The front end of a stone router's table needs a cross member. It carries the loading wheels and a sheet apron, and supports slabs that reach out beyond the deck.

Datum: the middle of the table's width, x = 0; the line of the apron's screws, y = 0; the apron's underside, z = 0.

- Rests on two lengthwise members, each 100 mm wide, at x = ±450 mm, tops at z = -50 mm.
- Wheel brackets are welded to its front face at y = -50 mm and hook over its top to y = -20 mm; the axles lie at y = -85 mm. The wheels stand at x = ±168 and ±504 mm.
- M10 threads at x = 0, ±360 and ±720 mm take the apron's screws or clamp studs that pull 5 kN.
- A slab of 3 kN may rest on the two middle wheels alone.
- Width available: 1480 mm, including whatever closes the ends against slurry.
- 200 a year.

Fifty millimetres of height are given, and the wheels hang ahead of the support, so the member has to resist twist as well as bending. A closed tube does both. I use S235 hollow section, 100 x 50 x 6 mm.

With the slab on the two middle wheels, bending is 1500 x (450 - 168) = 423 N m, or 18 MPa. The twist of 3000 x 85 = 255 N m, shared by both ends, adds about 3 MPa of shear.

The threads, not these stresses, ask for a 6 mm wall: it holds four turns of M10. At 5 kN the thread sees about 5000 / (π x 8.5 x 6) = 31 MPa, and the tube's overhang 5000 x 270 / 23,470 = 58 MPa.

The same pull bends the upper wall, which is 88 mm wide between the tube's sides. As a plate with held edges it sees 3 x 5000 / (2π x 6²) x (1.3 ln(2 x 88 / 5π) + 0.07), about 210 MPa, around the stud, and more at the hole's edge. This is the highest stress and may reach the yield of 235 MPa, but only locally: the wall gives way at about π x 235 x 6² = 27 kN.

The tube is sawn to 1474 mm, which leaves 3 mm at each end for a welded cap. The five holes go through the upper wall only and are tapped after welding.

CAD program (FreeCAD, mm):

```python
"""Front bearer. Carries the wheels and the apron.

The origin is the middle of the tube, 25 mm below the apron's underside.
"""

import FreeCAD as App
import Part
from FreeCAD import Vector

TABLE_W = 1480
TUBE_CAP_T = 3
BEARER_W = 100
BEARER_H = 50
BEARER_WALL = 6
BEARER_L = TABLE_W - 2 * TUBE_CAP_T
SLOT_PITCH = 360
APRON_SCREW = 10
SLOT_X = [k * SLOT_PITCH for k in range(-2, 3)]


def drilled(shape, places, d, depth):
    drills = [Part.makeCylinder(d / 2, depth, place, Vector(0, 0, -1)) for place in places]
    return shape.cut(drills)


def rounded_bar(w, h, r, length):
    bar = Part.makeBox(length, w, h, Vector(-length / 2, -w / 2, -h / 2))
    return bar.makeFillet(r, [e for e in bar.Edges if abs(e.Length - length) < 1e-6])


def hollow_section(w, h, wall, r, length):
    outside = rounded_bar(w, h, r, length)
    inside = rounded_bar(w - 2 * wall, h - 2 * wall, r - wall, length)
    return outside.cut(inside)


holes = [(x, 0) for x in SLOT_X]
m = APRON_SCREW

bearer = hollow_section(BEARER_W, BEARER_H, BEARER_WALL, 2 * BEARER_WALL, BEARER_L)
bearer = drilled(bearer, [Vector(x, y, BEARER_H / 2) for x, y in holes], m, BEARER_WALL)

result = bearer
Part.show(result)
```
